In a stamping die, steel strip 102 mm wide and 1.5 mm thick is fed along +x over a flat die plate. Design the guide for its front edge, 20 a year. Datum: die centre and die face, mm.

- The strip's edge runs at y −51 and needs 0.25 play.
- Between strokes the strip rides 4 above the die. Rising pilots drag it upward, and the guide must hold it down.
- A new strip is pushed in by hand along the die face from x −125. A cone at (−100,−36) then lifts its end.
- A clamping pad comes down to the strip with its edge at y −47, widening to −62 between x 20 and 30.
- A plate above comes down to 21.
- A ø25 block stands at (−78,−102).
- The die passes M8 screws at x −110 and 0, and has ø8.06 holes for 8 m6 dowels at x −90 and −20, all at y −64.25.
- Oiled strip, up to 100 strokes a minute.

Strip edges rub along this piece all day, so it is tool steel O1, milled, hardened to 55 HRC and ground. The bar is 140 mm long, from the die's entry edge to x 15, short of the pad's wide part.

The wall stands at y −51.25. Above it a 3 mm lip reaches to −48.25, which covers the strip's edge by 2.75 mm and clears the pad by 1.25 mm. The lip's underside is 6.5 mm above the die. The lifted strip's top is at 5.5 mm, so 1 mm is free for feeding.

Toward the entry the lip's underside rises at 15 degrees from x −101, to catch an end that the cone has tipped up. Both ends are cut back sideways over 12 mm as a lead-in. The rebate's inner corner has a 1 mm radius for quenching.

At 15 mm high the guide stays 6 mm under the plate above, with its M8 heads sunk 1 mm. The dowel holes are 8.00 mm, a light press, so the dowels come off with the guide.

The part in build123d (millimetres):

```python
"""Strip guide. The lip on the +y side keeps the strip from rising with the pilots; entry is the end along x at which the strip comes in.
The origin is the middle of the underside, at x -55, y -64.25 on the die face."""

from build123d import *

CLEAR = {8: 9, 10: 11, 12: 13.5}
CBORE = {8: 15, 10: 18, 12: 20}
CBORE_DEPTH = 14
ROOT_R = 1
FEED = 55
START_X = -FEED / 2  # a new strip's end at the first hit, so that no punch makes half a cut
PLATE_W = 250
SMALL_DOWEL_D = 8
GUIDE_L, GUIDE_W, GUIDE_H, LIP_W, LIP_GAP, GUIDE_LEAD, GUIDE_CBORE_DEPTH = 140, 26, 15, 3, 6.5, 12, 9
GUIDE_X = (GUIDE_L - PLATE_W) / 2
RAMP_X, RAMP_SLOPE = 46, 15  # under the lip, toward the entry
FINGER_W = 15
FINGER_X = START_X + FINGER_W / 2
GUIDE_SCREW_XS, GUIDE_DOWEL_XS = (-55, 55), (GUIDE_X - FINGER_X, FINGER_X - GUIDE_X)
DOWN = (Align.CENTER, Align.CENTER, Align.MAX)


def on_face(places, z):
    """Places on the underside (z = 0), or on the top face at z."""
    return Locations(*[Location((x, y, z), (0 if z else 180, 0, 0)) for x, y in places])


def holes(places, d, z=0, depth=None):
    with on_face(places, z):
        Hole(d / 2, depth)


def recesses(places, d, z, depth):
    """Holes with a radius at the floor, for pieces that are quenched."""
    with BuildPart(mode=Mode.PRIVATE) as room:
        Cylinder(d / 2, depth, align=DOWN)
        fillet(room.faces().sort_by(Axis.Z)[0].edges(), ROOT_R)
    with on_face(places, z):
        add(room.part, mode=Mode.SUBTRACT)


def counterbored(places, m, z=0, depth=CBORE_DEPTH, hardened=False):
    holes(places, CLEAR[m])
    (recesses if hardened else holes)(places, CBORE[m], z, depth)


def prism(corners, height, mode=Mode.SUBTRACT):
    """Extrudes an outline of (x, y, corner radius) up from z = 0."""
    with BuildSketch() as outline:
        Polygon(*[c[:2] for c in corners], align=None)
        for x, y, r in corners:
            if r:
                fillet(outline.vertices().sort_by_distance((x, y, 0))[0], r)
    extrude(outline.sketch, amount=height, mode=mode)


GUIDE = [(GUIDE_L / 2, -GUIDE_W / 2, 0), (GUIDE_L / 2, GUIDE_W / 2 - LIP_W, 0), (GUIDE_L / 2 - GUIDE_LEAD, GUIDE_W / 2 + LIP_W, 0)]
GUIDE += [(-x, y, r) for x, y, r in reversed(GUIDE)]
entry = -1

with BuildPart() as guide:
    prism(GUIDE, GUIDE_H, Mode.ADD)
    with BuildSketch(Plane.YZ):
        with Locations((GUIDE_W / 2 + LIP_W, 0)):
            RectangleRounded(2 * LIP_W, 2 * LIP_GAP, ROOT_R)
    extrude(amount=GUIDE_L / 2, both=True, mode=Mode.SUBTRACT)
    with BuildSketch(Location((entry * RAMP_X, 0, LIP_GAP), (0, -entry * RAMP_SLOPE, 0)) * Plane.YZ.location):
        with Locations((GUIDE_W / 2 + LIP_W, -LIP_GAP)):
            RectangleRounded(2 * LIP_W, 2 * LIP_GAP, ROOT_R)
    extrude(amount=GUIDE_L / 2, both=True, mode=Mode.SUBTRACT)
    counterbored([(x, 0) for x in GUIDE_SCREW_XS], 8, GUIDE_H, GUIDE_CBORE_DEPTH, hardened=True)
    holes([(x, 0) for x in GUIDE_DOWEL_XS], SMALL_DOWEL_D)  # a light fit, as both are hard

result = guide.part
```
